- A sample stage in a vacuum chamber is aimed by hand by swivelling its block on a fixed post. This part carries the block and lets it turn. Heights are from the base plate.
- Post, stainless: an 18 mm neck ends in a shoulder at 12 mm. Above it stands a 9.95 mm pin. A 4 mm cross hole through the pin at 16 mm vents the thread below and must not be sealed.
- Block, bare aluminium: 24 mm wide, bored 10 mm for the pin, underside at 20 mm.
- Room: two links beside the block, 24 mm apart inside, swing down to 17 mm. Below that, stay within 16 mm of the post's axis.
- Load: stage and sample, estimated at 0.4 kg. A screw in the block clamps it to the pin after aiming.
- Vacuum of 1e-5 mbar, not baked; no grease.
- 40 a year.

Aluminium turning dry on the stainless shoulder would scrape, and grease isn't allowed here. PTFE slides dry, and an unbaked chamber suits it. The load is small: 4 N on the hub's end face of 46 mm² is 0.09 MPa, and the pin takes any tipping, so PTFE will hardly creep.

The part fills the 8 mm between the post's shoulder and the block. Its hub is 13 mm across, so it passes between the links. At its foot is a flange 28 mm across and 4 mm thick. The flange's top lies at 16 mm, 1 mm below the lowest sweep of the links.

The bore is 10.5 mm on a 9.95 mm pin. A close fit would lay PTFE over the post's vent hole; this one leaves a gap of 0.27 mm all round, from which gas escapes past the unsealed end faces. The pin guides the block, so the loose bore costs no accuracy.

It is turned and drilled from rod in one chucking.

The part in build123d (millimetres):

```python
"""Stage disc. The block swivels on its hub while the stage is aimed; the play in its bore vents the post."""

from build123d import *

POST_NECK = (18, 12)
POST_H = 20
STAGE_DISC = (28, 4)
DISC_HUB = 13
DISC_BORE = 10.5
UP = (Align.CENTER, Align.CENTER, Align.MIN)


def disc(diameter, low, high, mode=Mode.ADD):
    with Locations((0, 0, low)):
        Cylinder(diameter / 2, high - low, align=UP, mode=mode)


def bore(diameter, low, high):
    disc(diameter, low, high, Mode.SUBTRACT)


(diameter, thickness), low = STAGE_DISC, POST_NECK[1]
with BuildPart() as spacer:
    disc(diameter, low, low + thickness)
    disc(DISC_HUB, low, POST_H)
    bore(DISC_BORE, low, POST_H)

result = spacer.part
```
